Please design the housing for the emergency stop and charging socket of a beach tractor. It hangs under a 3 mm steel shelf, against the battery tub, in rain and flying sand.

Measure down from the shelf's underside, out from the tub's face and along from the side wall's end. The tub carries a 3 mm foam seal, 12 wide and 165 x 118 outside, round a 128 x 80 hatch, both centred 77.5 along, 59 down. M6 screws come through the shelf at 20 and 80 along, 56 out. Cables enter through a 30 mm grommet at 40 along, 22 out.

Both devices face forward, 36 out. The stop has a 20 mm neck 41 down; behind the panel it is 52 x 54 and 60 deep. The socket, 46 x 22, is 96 down. Its rear flange ends 108 down, and its M4 screws sit 20 to each side, 78 down. A bracket limits the housing to 119 down and 75 out. Hands press the stop hard. 40 a year.

An open pan solves the sealing: its rim presses into the tub's foam, and the hatch gives a spanner access to the studs. It is 2 mm DC01, laser cut, with four bent flanges. The corners are welded shut, since an open one would let spray in. At this size it fits the deburring drum, and it is then powder coated.

The rim stops 2 mm short of the tub, which squeezes the 3 mm foam by a third. The pan's outer face is 73 mm out and its bottom 113 mm down. That just takes the socket's flange and stays inside the bracket's limits.

At about 154 mm long it covers the hatch and leaves room behind the 60 mm deep stop switch for cables to bend.

Two clinch nuts in the top flange take the shelf's screws from above, so nobody has to hold a nut inside. The front flange has a 20.4 mm hole for the stop, and a 46.6 x 22.6 mm window with two screw holes for the socket. Under that window the socket's flange laps the panel by only 0.7 mm, too little for a gasket, so rain and sand could get in. The socket is therefore bedded in neutral alkoxy silicone, which harms neither the steel nor the socket's plastic. One bead runs round its body, against the flange, and fills the 0.3 mm gap in the window; a ring of it goes round each screw hole. What squeezes out under the flange stays there as a fillet. The bead cures for a day before the housing meets rain, and whoever changes the socket has to cut it and lay a new one.

CAD program (FreeCAD, mm):

```python
"""Left pod, drawn where it sits on the tractor: x runs forward, y out from the tractor's middle, z up from the ground.

The side wall's end lies at x = 232, the tub's face at y = 147 and the shelf's underside at z = 279.
"""

import FreeCAD as App
import Part
from FreeCAD import Vector

CLEAR = {4: 4.5, 6: 6.6, 8: 9, 10: 11, 16: 17.5}  # clearance holes, ISO 273
CLINCH = {4: (5.4, 0.9, 7.9, 2), 6: (8.7, 0.9, 11, 4), 8: (10.5, 1.4, 12.7, 5.5)}  # clinch nuts: hole, shank, outside, height
HULL_HALF = 220
TUB_HALF = 147
SHELF_Z = 279
POD_START, POD_END, POD_Z = 232, 387, 166
POD_T, POD_SEAL = 2, 2  # its sheet, and the gap in which it squeezes its gasket
SWITCH_Y = 183
STOP_Z = 238
STOP_BUSH = 20
CHARGE_Z, CHARGE_W, CHARGE_H, CHARGE_SCREWS = 183, 46, 22, [(-20, 18), (20, 18)]
POD_SCREWS_X, POD_SCREW_Y = (252, 312), 203
GROMMET_X = 272
GROMMET_Y = 169
GROMMET_HOLE = 30

X, Z = Vector(1, 0, 0), Vector(0, 0, 1)


def block(low, high, way=None, radius=0):
    """A box between two corners; its two outer edges that run along way are rounded."""
    size = Vector(*high) - Vector(*low)
    box = Part.makeBox(size.x, size.y, size.z, Vector(*low))
    if way is None:
        return box
    edges = [e for e in box.Edges if e.CenterOfMass.y > high[1] - 0.01 and abs(e.Curve.Direction.dot(way)) > 0.99]
    return box.makeFillet(radius, edges)


def pod_shell():
    """The left pod without its switches' holes: a pan whose rim presses into a gasket on the tub. Its corners are welded shut, which is not drawn"""
    bend, y, rim, gap = 2 * POD_T, HULL_HALF, TUB_HALF + POD_SEAL, 0.2
    start, top = POD_START + 0.5, SHELF_Z

    # top, side and bottom, bent from one sheet
    upright = block((start + bend, rim, POD_Z), (POD_END - bend, y, top), X, 2 * POD_T)
    upright = upright.cut(block((start + bend, rim, POD_Z + POD_T), (POD_END - bend, y - POD_T, top - POD_T), X, POD_T))

    # both ends, bent from the side
    level = block((start, rim, POD_Z + bend), (POD_END, y, top - bend), Z, 2 * POD_T)
    level = level.cut(block((start + POD_T, rim, POD_Z + bend), (POD_END - POD_T, y - POD_T, top - bend), Z, POD_T))

    plates = []
    for x in (start, POD_END - POD_T):  # the ends reach out to the corners, and so do top and bottom
        plates.append(block((x, rim, POD_Z + POD_T), (x + POD_T, y - bend, top - POD_T)))
    for z in (POD_Z, top - POD_T):
        plates.append(block((start + POD_T + gap, rim, z), (POD_END - POD_T - gap, y - bend, z + POD_T)))
    pod = upright.multiFuse([level] + plates).removeSplitter()

    for x in POD_SCREWS_X:
        pod = pod.cut(Part.makeCylinder(CLINCH[6][0] / 2, POD_T, Vector(x, POD_SCREW_Y, top - POD_T)))
    return pod.cut(Part.makeCylinder(GROMMET_HOLE / 2, POD_T, Vector(GROMMET_X, GROMMET_Y, top - POD_T)))


shell = pod_shell()
inside = POD_END - POD_T
stop = Part.makeCylinder(STOP_BUSH / 2 + 0.2, POD_T, Vector(inside, SWITCH_Y, STOP_Z), X)

width, height = CHARGE_W + 0.6, CHARGE_H + 0.6
socket = Part.makeBox(POD_T, width, height, Vector(inside, SWITCH_Y - width / 2, CHARGE_Z - height / 2))
socket = socket.makeFillet(2, [e for e in socket.Edges if e.Length < POD_T + 0.01])  # the socket's flange laps this by only 0.7 below, so it is bedded in silicone, and so are its screw holes
screws = [Part.makeCylinder(CLEAR[4] / 2, POD_T, Vector(inside, SWITCH_Y + y, CHARGE_Z + z), X) for y, z in CHARGE_SCREWS]

pod = shell
for hole in [stop, socket] + screws:
    pod = pod.cut(hole)

result = pod.removeSplitter()
Part.show(result)
```
